A benchtop robot arm for microplates has a turning tower, and this part closes the tower's top against drips and wiping with 70% ethanol, at 4 to 40 °C, 200 a year. Measured from the turning axis (x right, y rearward) and up from the tower's head plate, it stands on a light band 5 mm high and at least 4 mm wide, whose outer edge runs 2 mm outside the corners (−93.5, 84.5), (60, 74.5), (56, 128), (48.5, 153) and (−93.5, 153), with the front bowed through (8, 72.4); the head plate has two 3.4 mm holes at (−50, 132) and (45, 132), reached from below. It covers a lamp board whose cable rises to 11 mm, stays below a shelf at 124 mm, and leaves everything in front of y = 70 to the arm, which rides up there.

The part is a light hood that carries no load, so the number decides how it is made. A steel mould at an assumed 15,000 euros would add 15,000/400 = 37.5 euros to each piece over two years. I cast it in polyurethane in a soft mould, open below, with a 2.5 mm wall.

The roof is part of a sphere of 440 mm radius. Its highest point, 24 mm above the head plate, lies at the front edge, and it falls about 7.5 mm towards the back, so liquid runs away from the arm's side. The wall stands 0.8 mm inside the band's edge and leaves just over 1 mm to the arm.

Two 9 mm posts reach 5 mm below the rim and stand on the head plate itself. The screws therefore pull on solid posts and do not bend the hood over the band. Each post has a 4.1 mm hole, 7.5 mm deep, for a bonded M3 insert.

The part in CadQuery (millimetres):

```python
"""Cap."""

import cadquery as cq

HEIGHT = 800
BAND_Z = 776
BAND_H = 5
CAP_FRONT = [(-93.5, 84.5), (8, 72.4), (60, 74.5)]
CAP_BACK = [(56, 128), (48.5, 153), (-93.5, 153)]
DOME_R, DOME_AT, CAP_WALL = 440, (-10, 72), 2.5


def disc(d, h, at):
    return cq.Workplane("XY").pushPoints(at).circle(d / 2).extrude(h)


def cap_plan(grow, z):
    """The outline of cap and band: one arc from corner to corner in front, the tower's facets behind."""
    plan = cq.Workplane("XY", origin=(0, 0, z)).moveTo(*CAP_FRONT[0]).threePointArc(*CAP_FRONT[1:])
    for point in CAP_BACK:
        plan = plan.lineTo(*point)
    return plan.close().offset2D(grow, "intersection")


def domed(grow, r):
    dome = cq.Workplane("YZ", origin=(*DOME_AT, HEIGHT - BAND_Z - DOME_R)).sphere(r)
    return cap_plan(grow, BAND_H).extrude(30).edges("|Z").fillet(max(2 + grow, 1)).intersect(dome)


posts = [(-50, 132), (45, 132)]
cavity = domed(1.2 - CAP_WALL, DOME_R - CAP_WALL).cut(disc(9, 30, posts))
cap = (
    domed(1.2, DOME_R)
    .faces("%SPHERE").edges().fillet(2)
    .cut(cavity)
    .union(disc(9, BAND_H, posts))  # screwed from under the head plate
    .cut(disc(4.1, 7.5, posts))
)

result = cap
```
